Between a track's two pulleys, the lower run of belt needs rollers to press it on the glass. Design the roller; we need 600 a year.

It turns on a fixed stainless axle of 10 mm, between side plates 58 mm apart. The axle's centre is 12 mm above the tips of the belt's teeth, on which the roller runs. The belt is 50 mm wide. Down its middle runs a guide rib, 13 mm wide, that stands 4 mm above the tooth tips and mustn't be touched from above. The next axle is 36.5 mm away.

The belt moves at 24 m/min. In the worst case half the robot's weight, 157 N, rests on one roller. There is water and fine grit, and nobody will grease it.

Acetal runs on wet stainless steel without grease and hardly swells, so the roller can be its own bearing. The load is small: 157 N over a 10 × 57 mm bore is 0.28 MPa, and at 24 m/min the bore slides at about 0.17 m/s.

The axle's height sets the diameter at 24 mm. A length of 57 mm leaves 0.5 mm at each plate and covers the belt's full width.

A groove in the middle, 14 mm wide and 15 mm in diameter, clears the rib by 0.5 mm on each side and below. Over the axle it still leaves a wall of 2.4 mm.

It is turned from rod in two chuckings and the bore is reamed to 10.2 mm, which gives 0.2 mm of play. Both mouths of the bore and both outer edges are chamfered.

CAD program (CadQuery, mm):

```python
"""Support roller."""

import cadquery as cq

GUIDE_WIDE = 14
ROLLER_D = 24
ROLLER_LONG = 57
ROLLER_BORE = 10.2
ROLLER_GROOVE = 15


def half_section(points):
    """Section of a round piece about z, from (diameter, z) corners."""
    return cq.Workplane("XZ").polyline([(d / 2, z) for d, z in points]).close()


end, side = ROLLER_LONG / 2, GUIDE_WIDE / 2
half = [(ROLLER_BORE, end - 0.5), (ROLLER_BORE + 1, end), (ROLLER_D - 2, end), (ROLLER_D, end - 1), (ROLLER_D, side), (ROLLER_GROOVE, side)]
roller = half_section(half + [(d, -z) for d, z in half[::-1]]).revolve(360, (0, 0, 0), (0, 1, 0))

result = roller
```
